- Closes the motor mount of a camera turret's pan axis, and holds its upper bearing and the encoder's fixed ring.
- Datum: the mount's top face, on the pan axis; heights in mm.
- Mount: bore 45, outside 54, four M2 threads on a 49.5 circle. The motor's stator ends 2 below the face.
- Bearing 25 x 37 x 7: underside 1 below the face; the outer ring will be bonded in.
- Encoder ring: 44 outside, 38 inside, 2 thick; underside 5 above the face, centred on the bearing.
- The stator's lead, with its plug on, must get out from a radius of about 21.
- Load: 125 N downward through the bearing's outer ring (60 preload, 65 from the turret at 6 g), and 52 N sideways from the wind.
- Dry inside; 100 a year.

Bearing and encoder must share one centre, so both seats are turned in one chucking from 6061-T6 bar. The bearing's seat is 37.03 mm, leaving a thin gap for adhesive. The encoder's seat is 44 mm and 1 mm deep.

The turret's weight pushes the outer ring down onto a ledge bored to 33.5 mm and 0.9 mm thick. Sheared round the seat, it sees 125 / (π x 37 x 0.9) = 1.2 MPa, so a thin ledge is enough, and it ends 0.1 mm above the stator.

A 44.98 mm spigot, 1.9 mm long, centres the cap in the mount. The flange above it is 54 mm across and 6 mm high, with four 2.2 mm holes.

For the lead I mill a 5 mm notch open to the outside, because a closed hole wouldn't pass the plug. It starts at a radius of 19.7 mm and leaves 1.2 mm of wall to the bearing's seat.

The part in CadQuery (millimetres):

```python
"""Pan cap. The mount's top face, the datum for heights, lies at z = 139.5."""

import cadquery as cq

CLEAR = {1.6: 1.8, 2: 2.2, 2.5: 2.7, 3: 3.4, 4: 4.5}
SLIP = 0.02
LEAD_IN = 0.3
PAN_BEARING = (25, 37, 7)
PAN_BEARING_Z = (120, 138.5)
PAN_SEAT_PLAY = 0.03
PAN_MOTOR_D = 45
PAN_MOTOR_Z = (128.5, 137.5)
MOUNT_D = 54
MOUNT_TOP = 139.5
PAN_SHOULDER_D = 33.5
CAP_TOP = 145.5
CAP_SCREW_R = 24.75
CAP_NOTCH_ANGLE, CAP_NOTCH_R, CAP_NOTCH_W = 157.5, 19.7, 5  # open, for the stator's lead with its plug on
PAN_ENCODER_D = 44
ENCODER_Z = 144.5

PAN_SEAT_R = (PAN_BEARING[1] + PAN_SEAT_PLAY) / 2  # 37 F7 for the 6805, still free at -40 C; the bearing is bonded in
CAP_OUTSIDE = [
    ((PAN_MOTOR_D - SLIP) / 2 - LEAD_IN, PAN_MOTOR_Z[1] + 0.1),
    ((PAN_MOTOR_D - SLIP) / 2, PAN_MOTOR_Z[1] + 0.1 + LEAD_IN),
    ((PAN_MOTOR_D - SLIP) / 2, MOUNT_TOP),
    (MOUNT_D / 2, MOUNT_TOP),
    (MOUNT_D / 2, CAP_TOP),
]
CAP_BORE = [
    (PAN_ENCODER_D / 2 + LEAD_IN, CAP_TOP),
    (PAN_ENCODER_D / 2, CAP_TOP - LEAD_IN),
    (PAN_ENCODER_D / 2, ENCODER_Z),
    (PAN_SEAT_R + LEAD_IN, ENCODER_Z),
    (PAN_SEAT_R, ENCODER_Z - LEAD_IN),
    (PAN_SEAT_R, PAN_BEARING_Z[1]),
    (PAN_SHOULDER_D / 2, PAN_BEARING_Z[1]),
    (PAN_SHOULDER_D / 2, CAP_OUTSIDE[0][1]),
]


def open_slot(start, width, angle, z0, z1):
    """Runs outward from the radius start."""
    return (
        cq.Workplane("XY")
        .box(MOUNT_D - start, width, z1 - z0, centered=(False, True, False))
        .edges("|Z")
        .fillet(width / 2 - 0.3)
        .translate((start, 0, z0))
        .rotate((0, 0, 0), (0, 0, 1), angle)
    )


def make_pan_cap():
    cap = (
        cq.Workplane("XZ")
        .polyline([*CAP_OUTSIDE, *CAP_BORE])
        .close()
        .revolve(360, (0, 0, 0), (0, 1, 0))
    )
    notch = open_slot(CAP_NOTCH_R, CAP_NOTCH_W, CAP_NOTCH_ANGLE, PAN_MOTOR_Z[1], CAP_TOP)
    screw_holes = (
        cq.Workplane("XY", origin=(0, 0, CAP_TOP))
        .polarArray(CAP_SCREW_R, 0, 360, 4)
        .circle(CLEAR[2] / 2)
        .extrude(MOUNT_TOP - CAP_TOP)
    )
    return cap.cut(notch).cut(screw_holes)


result = make_pan_cap()
```
